- Carries a starter's 3 mm rope, and drives a toothed cam through a coil spring. Heights are from the floor it turns on.
- Post: 13.5 mm at the floor with a 3 mm root radius, narrowing 1.5° a side, 16.3 mm high.
- Under it: a spiral spring up to 6.2 mm high, 21.15 mm inside, with a 5 mm strip hooked inward.
- Round it: a wall of 29.2 mm radius.
- Rope: pays out at least 650 mm and ends in a 7.6 mm knot. A 150 N pull must give at least 3.4 N m.
- Coil spring: 17 mm inside, 21 mm outside, standing at 8.1 mm; radial foot of 2 mm wire.
- Cam: rests on the reel at 16.5 mm. Flange 34.2 mm across, underside at 18.2 mm. Its dog spans 70°, from 14.5 to 17.1 mm radius, down to 12.7 mm.
- The cam may lag 180° and lead 10°, then must stop; up to 4.0 N m.
- 50,000 a year.

The torque sets the drum: at 22.3 mm radius the rope pulls at 23.8 mm, and 150 N gives 3.6 N m. A groove 9.4 mm wide takes three turns, and a second layer brings the rope to about 746 mm within flanges of 28.3 mm radius.

Unfilled PA6 is moulded with two slides for the groove. It has no glass to wear the rope.

A recess in the drum holds the coil spring round a central boss. Two lugs grip its foot but let it slide radially as the coil tightens. A box filling 100° of the recess leaves the 70° dog 190° of travel, and its ends are the stops.

The same box hides the knot. A tunnel of 8 × 7.8 mm runs through it, with a 3 mm cross wall on which the knot bears. The slides core the tunnel too.

Below, the hub has a slot for the spiral's hook, seen through a sight hole. Three slots thin the drum, and a rim notch holds the rope during winding.

CAD program (CadQuery, mm):

```python
"""Reel. The floor it turns on is at z = 4.5 (WELL_Z). The damper is the coil spring, and the rewind spring is the spiral."""

from math import cos, radians, sin, tan
import cadquery as cq

DRAFT, FINE_DRAFT, WALL, ROOT_R = 1, 0.6, 2, 0.5
PLAY = 0.3
WELL_Z = 4.5
BED_Z = 5.7
POST_D = 13.5
POST_DRAFT = 1.5
REEL_R, REEL_Z, FLANGE_T = 28.3, 23.5, 1.5
GROOVE_W, DRUM_R = 9.4, 22.3  # three turns wide and two layers deep
REEL_FLOOR_Z = REEL_Z - FLANGE_T - GROOVE_W
REEL_UNDER_Z = REEL_FLOOR_Z - FLANGE_T
RECESS_R, LAND_R, LAND_H = 17.5, 20.5, 0.3
NOTCH_ANGLE, NOTCH_W, NOTCH_R, NOTCH_MOUTH = -71, 1.8, 21.5, 3.2
DRUM_CORES, DRUM_CORE_ARC, DRUM_CORE_W = (102, 180, 258), 68, 1.7  # slots from below thin the drum
HUB_R, HUB_LEAD, HUB_FLARE, SIGHT_D = 10.5, 0.6, 2.4, 3  # the hub's lead-in opens the spring's eye, and a hole shows its hook
ARBOR_R, ARBOR_Z = 7.7, 21  # the bosses of reel and cam guide the damper, and meet at ARBOR_Z
LUG_T, LUG_H = 2, 3.5  # the damper's seat
BOX_R, BOX_ARC, BOX_TOP = 11, 100, 22.4  # a box in the recess shuts the knot in; its two ends stop the cam's dog
TUNNEL_X, TUNNEL_W, TUNNEL_H, TUNNEL_L = 16.1, 8, 7.8, 11  # runs through the box on a chord; its outer wall is part of the drum and bears the rope
ANCHOR_T, ROPE_HOLE = 3, 3.6  # the wall across the tunnel, on which the knot bears
WIRE_D = 2
COIL_R = 9.5
LEG_BEND_R = 2.5
DAMPER_ANGLE = 121
STRIP_T = 0.35
SPIRAL_INNER_R = HUB_R + 0.25
HOOK_R = 1.2
HOOK_LEG = 1.5
HOOK_GAP = 1.1
HOOK_SLOT = 4.4
HOOK_PIN_D, HOOK_SEAT = 2 * HOOK_R - STRIP_T - PLAY, 0.1  # the nose stands toward the hook's crown
SPIRAL_ANGLE = 45  # places the hook's slot and the sight hole round the axis
ROPE_Z = REEL_FLOOR_Z + GROOVE_W / 2


def lean(height, angle=DRAFT):
    return height * tan(radians(angle))


def polar(radius, angle):
    return radius * cos(radians(angle)), radius * sin(radians(angle))


def turn(body, angle):
    return body.rotate((0, 0, 0), (0, 0, 1), angle)


def flared(outline, depth):
    """Carries an outline down by depth; it widens with the fine draft and keeps its corners sharp."""
    top = outline.val()
    foot = top.offset2D(lean(depth, FINE_DRAFT), "intersection")[0]
    return cq.Workplane(obj=cq.Solid.makeLoft([top, foot.moved(cq.Location((0, 0, -depth)))]))


def sector(inside, outside, arc, z):
    end = arc / 2
    return (
        cq.Workplane("XY", origin=(0, 0, z))
        .moveTo(*polar(inside, -end))
        .lineTo(*polar(outside, -end))
        .threePointArc((outside, 0), polar(outside, end))
        .lineTo(*polar(inside, end))
        .threePointArc((inside, 0), polar(inside, -end))
        .close()
    )


def hook_room(length):
    """Room for a hook of the rewind spring, round a nose at the origin: its crown lies toward +y, and its leg on the -x side."""
    nose = HOOK_PIN_D / 2
    left = -nose - HOOK_GAP
    return (
        cq.Workplane("XY", origin=(SPIRAL_INNER_R - HOOK_R, HOOK_SEAT, REEL_UNDER_Z))
        .moveTo(left, -HOOK_LEG - PLAY)
        .lineTo(-nose, -HOOK_LEG - PLAY)
        .lineTo(-nose, 0)
        .threePointArc((0, nose), (nose, 0))
        .lineTo(left + HOOK_SLOT, 0)
        .lineTo(left + HOOK_SLOT, length)
        .lineTo(left, length)
        .close()
    )


def reel_blank():
    bore, land_z, groove_z = (POST_D + PLAY) / 2, REEL_Z + LAND_H, REEL_Z - FLANGE_T
    groove_draft = lean(REEL_R - DRUM_R, FINE_DRAFT)
    points = [
        (bore - lean(HUB_FLARE, POST_DRAFT), WELL_Z + HUB_FLARE), (bore + HUB_FLARE, WELL_Z),
        (HUB_R - HUB_LEAD, WELL_Z), (HUB_R - lean(REEL_UNDER_Z - BED_Z), BED_Z), (HUB_R, REEL_UNDER_Z), (REEL_R, REEL_UNDER_Z),
        (REEL_R, REEL_FLOOR_Z - groove_draft), (DRUM_R, REEL_FLOOR_Z), (DRUM_R, groove_z), (REEL_R, groove_z + groove_draft),
        (REEL_R, REEL_Z), (LAND_R, REEL_Z), (LAND_R - 2 * LAND_H, land_z), (RECESS_R, land_z),
        (RECESS_R - lean(land_z - REEL_FLOOR_Z), REEL_FLOOR_Z), (ARBOR_R + lean(ARBOR_Z - REEL_FLOOR_Z, FINE_DRAFT), REEL_FLOOR_Z),
        (ARBOR_R, ARBOR_Z), (bore - lean(ARBOR_Z - WELL_Z, POST_DRAFT), ARBOR_Z),
    ]
    section = cq.Face.makeFromWires(cq.Wire.makePolygon([cq.Vector(x, 0, z) for x, z in points], close=True))
    roots = [v for v in section.Vertices() if REEL_UNDER_Z + ROOT_R < v.Z < REEL_Z - ROOT_R and abs(v.Z - ARBOR_Z) > 1e-6]
    section = section.fillet2D(ROOT_R, roots)
    return cq.Workplane("XZ").add(section.outerWire()).toPending().revolve(360, (0, 0, 0), (0, 1, 0))


def knot_tunnel():
    """Open to the groove at both ends: the knot is drawn into one, and the rope leaves the other toward the drum's tangent."""
    section = cq.Sketch().rect(TUNNEL_W, TUNNEL_H).vertices().fillet(2 * ROOT_R)
    tunnel = (
        cq.Workplane("XZ", origin=(TUNNEL_X, -ANCHOR_T / 2, ROPE_Z))
        .placeSketch(section)
        .extrude(DRUM_R, taper=-FINE_DRAFT)
    )
    mouth = (  # blunts the end of its outer wall
        cq.Workplane("XZ", origin=(DRUM_R, -TUNNEL_L / 2, ROPE_Z))
        .placeSketch(section)
        .extrude(DRUM_R, taper=-FINE_DRAFT)
    )
    rope_hole = (
        cq.Workplane("XZ", origin=(TUNNEL_X, 0, ROPE_Z))
        .circle(ROPE_HOLE / 2)
        .extrude(ANCHOR_T / 2, both=True)
    )
    half = tunnel.union(mouth)
    return half.union(half.mirror("XZ")).union(rope_hole)


def drum_core():
    middle, end = (RECESS_R + DRUM_R) / 2, DRUM_CORE_ARC / 2
    inside, outside = middle - DRUM_CORE_W / 2, middle + DRUM_CORE_W / 2
    x, y = polar(middle, end)
    dx, dy = polar(DRUM_CORE_W / 2, end + 90)
    return (
        cq.Workplane("XY", origin=(0, 0, REEL_UNDER_Z))
        .moveTo(*polar(inside, -end))
        .threePointArc((x + dx, -y - dy), polar(outside, -end))
        .threePointArc((outside, 0), polar(outside, end))
        .threePointArc((x + dx, y + dy), polar(inside, end))
        .threePointArc((inside, 0), polar(inside, -end))
        .close()
        .extrude(FLANGE_T + GROOVE_W, taper=FINE_DRAFT)
    )


reel = reel_blank()
reel = reel.union(flared(sector(BOX_R, LAND_R, BOX_ARC, BOX_TOP), BOX_TOP - REEL_FLOOR_Z))
reel = reel.cut(knot_tunnel())

for angle in DRUM_CORES:
    reel = reel.cut(turn(drum_core(), angle))

notch = (  # holds the rope while the preload is wound on
    cq.Workplane("XY", origin=(0, 0, REEL_Z - WALL))
    .moveTo(NOTCH_R + REEL_R / 2, 0)
    .rect(REEL_R, NOTCH_W)
    .extrude(WALL)
    .moveTo(REEL_R, 0)
    .circle(NOTCH_MOUTH / 2)
    .extrude(WALL)
)
reel = reel.cut(turn(notch, NOTCH_ANGLE))

reel = reel.cut(turn(flared(hook_room(HUB_R), REEL_UNDER_Z), SPIRAL_ANGLE))
sight = (
    cq.Workplane("XY", origin=(SPIRAL_INNER_R - HOOK_R, HOOK_SEAT + SIGHT_D, REEL_UNDER_Z))
    .circle(SIGHT_D / 2)
    .extrude(FLANGE_T + ROOT_R)
)
reel = reel.cut(turn(sight, SPIRAL_ANGLE))

lugs = (  # two lugs, between which the damper's foot can slide radially
    cq.Workplane("XY", origin=((RECESS_R + COIL_R + LEG_BEND_R) / 2, LEG_BEND_R, REEL_FLOOR_Z))
    .rarray(1, WIRE_D + LUG_T + PLAY, 1, 2)
    .rect(RECESS_R - COIL_R - LEG_BEND_R, LUG_T)
    .extrude(LUG_H, taper=DRAFT)
)
reel = reel.union(turn(lugs, DAMPER_ANGLE))

result = reel
```
